Two plastic fibre sleeves, 2.2 mm across, leave the rear of a wafer-handling blade and get tugged when the robot is serviced; this part stops the pull from reaching the fibres. It lies in a round-ended pocket in the underside, 22.8 x 5.3 mm and 1.3 mm deep. From the pocket's centre the sleeves cross it at ±5.5 mm, each standing 0.3 mm proud of its floor, and tapped holes for M1.6 countersunk screws with 3 mm heads are at ±8.75 mm. The robot's flat wrist is bolted over the pocket, so nothing may protrude. One goes into each blade, 150 a year, for use in clean-room air.

A single bridge over both sleeves needs only two screws, one outside each sleeve. It is a flat plate of 304 stainless, 1.2 mm thick, so it ends 0.1 mm under the face that the wrist bolts against. Laser cutting gives the outline without tooling; the holes are then drilled and countersunk.

The plate seats on the pocket's floor and so presses each sleeve by exactly the 0.3 mm that it stands proud, about a seventh of its diameter. Tightening the screws harder cannot crush the fibre inside.

At 22.3 x 4.8 mm, with round ends, it drops in with 0.25 mm of play all round. The 3.6 mm countersinks sink the screw heads and leave 0.6 mm of metal to each long edge. The 2 mm holes give the M1.6 screws room to find their threads.

CAD program (build123d, mm):

```python
"""Lead clamp, drawn upside down: the face at z = 0 seats on the pocket's floor, and the countersinks, here on top, face down in the blade.

The origin is the pocket's centre.
"""

from build123d import *

CLAMP, CLAMP_HOLE_D, CLAMP_SINK_D = 1.2, 2, 3.6
LEAD_CLAMP_W = 4.8
LEAD_SCREW_PITCH = 17.5


def lead_clamp_plan(margin=0):
    with BuildSketch(mode=Mode.PRIVATE) as plan:
        SlotCenterToCenter(LEAD_SCREW_PITCH, LEAD_CLAMP_W + 2 * margin)
    return plan.sketch


LEAD_CLAMP_HOLES = [(side * LEAD_SCREW_PITCH / 2, 0) for side in (-1, 1)]
plan = lead_clamp_plan()
holes = LEAD_CLAMP_HOLES

with BuildPart() as clamp:
    extrude(plan, CLAMP)
    with Locations(*[(x, y, CLAMP) for x, y in holes]):
        CounterSinkHole(CLAMP_HOLE_D / 2, CLAMP_SINK_D / 2, counter_sink_angle=90)

result = clamp.part
```
